- Turns the lead screw that sets a lawn mower's cutting height.
- Driven by a pinion of 20 teeth, module 1, 20° pressure angle, 7 mm wide, at 25 mm between centres. The screw must turn at two thirds of the pinion's speed.
- Sits on the screw's end: 4.98 mm diameter, with one flat 2.0 mm from the axis, 7 mm long.
- A fixed stop lies 1 mm above the shaft's end.
- Worst torque 0.23 N m, when the cutter is blocked; 120 rpm, some seconds at a time, both ways.
- Inside a dry housing, without regular greasing, 0 to 45 °C.
- 12,000 a year, pushed on by hand or with a small press.

Two thirds of the pinion's speed means 30 teeth, and 15 + 10 mm gives the 25 mm between centres. The worst torque puts 0.23 / 0.015 = 15 N on a tooth, about 6 MPa at its root. Moulded acetal does that easily and runs dry.

The harder place is the shaft's flat. Over the full 7 mm its edge sees about 45 MPa, so the hub keeps the whole width and isn't shortened. The D-shaped hole is 4.92 mm, 0.06 mm under the shaft, and holds by its press.

Between hub and rim one face is sunk to a 3 mm web. That leaves walls of about 2.2 mm, which cool evenly and keep the gear round. The teeth are 0.15 mm thinner than nominal, so swelling or a slightly short centre distance won't jam them.

The model, in build123d:

```python
"""Lift gear."""

import math
from build123d import *

MODULE = 1
LIFT_GEAR = 30
LIFT_GEARS_WIDTH = 7


def tan(degrees):
    return math.tan(math.radians(degrees))


def polar(radius, degrees):
    return radius * math.cos(math.radians(degrees)), radius * math.sin(math.radians(degrees))


def oblong(x0, x1, y0, y1, radius=0):
    return [(x0, y0, radius), (x1, y0, radius), (x1, y1, radius), (x0, y1, radius)]


def outline(corners, z=0, grow=0):
    """A closed wire through rounded corners, moved outward by grow."""
    spots = [Vector(c[0], c[1], z) for c in corners]
    turn = math.copysign(1, sum(a.cross(b).Z for a, b in zip(spots, spots[1:] + spots[:1])))
    bends = []
    for k, spot in enumerate(spots):
        before, after = spot - spots[k - 1], spots[(k + 1) % len(spots)] - spot
        a, b = before.normalized(), after.normalized()
        angle = math.atan2(a.cross(b).Z, a.dot(b))
        if abs(angle) < 1e-6:
            continue
        out, half = (a + b).normalized().cross(Vector(0, 0, turn)), abs(angle) / 2
        spot += out * (grow / math.cos(half))
        radius = min(corners[k][2], 0.49 * min(before.length, after.length) / math.tan(half)) if len(corners[k]) > 2 else 0
        if radius:
            radius = max(radius + math.copysign(1, angle * turn) * grow, 0.3)
            reach = radius * math.tan(half)
            bends.append([spot - a * reach, spot + (b - a).normalized() * radius * (1 / math.cos(half) - 1), spot + b * reach])
        else:
            bends.append([spot])
    edges = []
    for bend, following in zip(bends, bends[1:] + bends[:1]):
        edges += [Edge.make_three_point_arc(*bend)] if len(bend) > 1 else []
        edges.append(Edge.make_line(bend[-1], following[0]))
    return Wire(edges)


def prism(corners, z0, z1, draft=0, grow=0, on=Plane.XY):
    """An extrusion that has its outline at z0 and narrows toward z1."""
    base = outline(corners, z0, grow)
    solid = Solid.make_loft([base, outline(corners, z1, grow - abs(z1 - z0) * tan(draft))], True) if draft else Solid.extrude(Face(base), (0, 0, z1 - z0))
    return solid.moved(on.location)


def turned(profile, at=(0, 0), on=Plane.XY):
    """A revolve of (radius, z) corners about z."""
    return Solid.revolve(Face(outline(profile)).moved(Plane.XZ.location), 360, Axis.Z).moved(on.location * Pos(*at))


def peg(x, y, z0, z1, d, draft=0, on=Plane.XY):
    """A round boss, pin or hole of diameter d at z0 that narrows toward z1."""
    return turned([(0, z0), (d / 2, z0), (d / 2 - abs(z1 - z0) * tan(draft), z1), (0, z1)], (x, y), on)


def cut(*tools):
    add(list(tools), mode=Mode.SUBTRACT)


def teeth(count, z0, z1, play=0.1, tip=1.0, root=1.25, first=0):
    """A spur gear's body with 20 degree involute flanks; a tooth points along x. A negative play gives the room inside a ring gear."""
    pitch = MODULE * count / 2
    base, top, foot = pitch * math.cos(math.radians(20)), pitch + tip * MODULE, pitch - root * MODULE
    involute = lambda r: math.degrees(math.tan(math.acos(base / r)) - math.acos(base / r))
    half = lambda r: 90 / count - math.degrees(play / 2 / pitch) + involute(pitch) - involute(r)
    start = max(base, foot)
    radii, edges = (start, (2 * start + top) / 3, top), []
    for k in range(count):
        middle = first + 360 * k / count
        up, down = ([polar(r, middle + side * half(r)) for r in radii[::-side]] for side in (-1, 1))
        gap = [polar(foot, middle + half(start)), polar(foot, middle + 360 / count - half(start))]
        floor = [down[-1], *gap, polar(start, middle + 360 / count - half(start))] if start > foot else gap
        edges += [Edge.make_three_point_arc(*up), Edge.make_line(up[-1], down[0]), Edge.make_three_point_arc(*down), *map(Edge.make_line, floor, floor[1:])]
    return Solid.extrude(Face(Wire(edges)).moved(Pos(0, 0, z0)), (0, 0, z1 - z0))


SHAFT_PLAY = 0.02  # the screw's end is this much under 5 mm, so that its upper bearing slides on


def d_shaft(d, z0, z1):
    """A shaft, or its hole, with one flat."""
    return peg(0, 0, z0, z1, d).cut(prism(oblong(d / 2 - 0.5, d, -d, d), z0, z1))


count = LIFT_GEAR
bore = 5 - SHAFT_PLAY
first = 90 + 180 / LIFT_GEAR

with BuildPart() as gear:
    add(teeth(count, 0, LIFT_GEARS_WIDTH, 0.15, first=first))
    cut(turned([(bore / 2 + 2.2, LIFT_GEARS_WIDTH), (count / 2 - 3.4, LIFT_GEARS_WIDTH), (count / 2 - 3.5, 3), (bore / 2 + 2.3, 3)]), d_shaft(bore - 0.06, 0, LIFT_GEARS_WIDTH))

result = gear.part
```
